Carriers 650 mm wide and up to 500 kg roll sideways across a robot, between two walls whose faces are 704 mm apart. At each bed this piece guides them along the front wall; in braking they lean on it with 700 N. It must also keep the rollers from jumping out of their notches. Take the middle roller's axis at the wall's face as the datum. The notches let an axle out once it has risen 20 mm, the rollers are 50 mm in diameter, and near the wall each axle carries a fixed ring of 24 mm, whose end is 11 mm from the wall's face. The wall has M6 threads 47 mm above the axis at y = ±50 and ±245, in a 4 mm rail behind 1.5 mm of sheet, reachable only from the bed. A sensor's nose, 31 x 11 mm, comes through at y = 0 on that line. Swinging arms pass beyond y = ±275.5. 120 a year.

I mill this bar from 6061, which is stiff enough against a wall and doesn't rust where its face is rubbed bare. At 16 mm thick, with as much on the opposite wall, it leaves a lane of 672 mm: 11 mm of play on each side of a carrier.

Its height of 34 mm settles the second job. The lower edge is 30 mm above the roller's axis, which clears the turning rollers by 5 mm; the 24 mm ring meets it after 18 mm at the latest, before the axle can leave its notch. Unscrewing the bar frees the rollers for service.

Since the screws go in from the bed, their heads lie in counterbores 7 mm deep, 1 mm below the face that carriers slide on. M6 x 16 then reaches right through the rail. The bar is 550 mm long, clear of the swinging arms, and both ends taper back 5 mm over 16 mm to lead a skewed carrier in. A 32 x 12 mm window lets the sensor look out.

The part in OpenSCAD (millimetres):

```openscad
// Front guide. Its back lies on the wall's face at x = 0, with the bed towards -x; z = 0 is the line of its screws, 47 above the roller's axis.

$fn = 96;

CLEAR_6 = 6.6;  // clearance hole, ISO 273
FRONT_END = 275;
GUIDE_H = 34;
GUIDE_T = 16;
GUIDE_FLARE = [16, 5];
GUIDE_SCREW_FRONT = [50, 245];
GUIDE_SINK = [11, 7];
EYE = [32, 12];
SIDES = [-1, 1];  // left, right
eps = 0.01;

module bar() {
    end = FRONT_END;
    flare_l = GUIDE_FLARE[0];
    flare_t = GUIDE_FLARE[1];
    linear_extrude(GUIDE_H, center = true)
        polygon([
            [0, -end],
            [0, end],
            [flare_t - GUIDE_T, end],
            [-GUIDE_T, end - flare_l],
            [-GUIDE_T, flare_l - end],
            [flare_t - GUIDE_T, -end]
        ]);
}

// A load sensor looks across the middle of a bed from the front.
module eye() {
    translate([-GUIDE_T - eps, 0, 0])
        rotate([90, 0, 90])
            linear_extrude(GUIDE_T + 2 * eps)
                hull()
                    for (j = SIDES)
                        translate([j * (EYE[0] - EYE[1]) / 2, 0])
                            circle(d = EYE[1]);
}

module guide_screw() {
    translate([-GUIDE_T - eps, 0, 0])
        rotate([0, 90, 0]) {
            cylinder(d = CLEAR_6, h = GUIDE_T + 2 * eps);
            cylinder(d = GUIDE_SINK[0], h = GUIDE_SINK[1] + eps);
        }
}

difference() {
    bar();
    eye();
    for (y = GUIDE_SCREW_FRONT, j = SIDES)
        translate([0, j * y, 0])
            guide_screw();
}
```
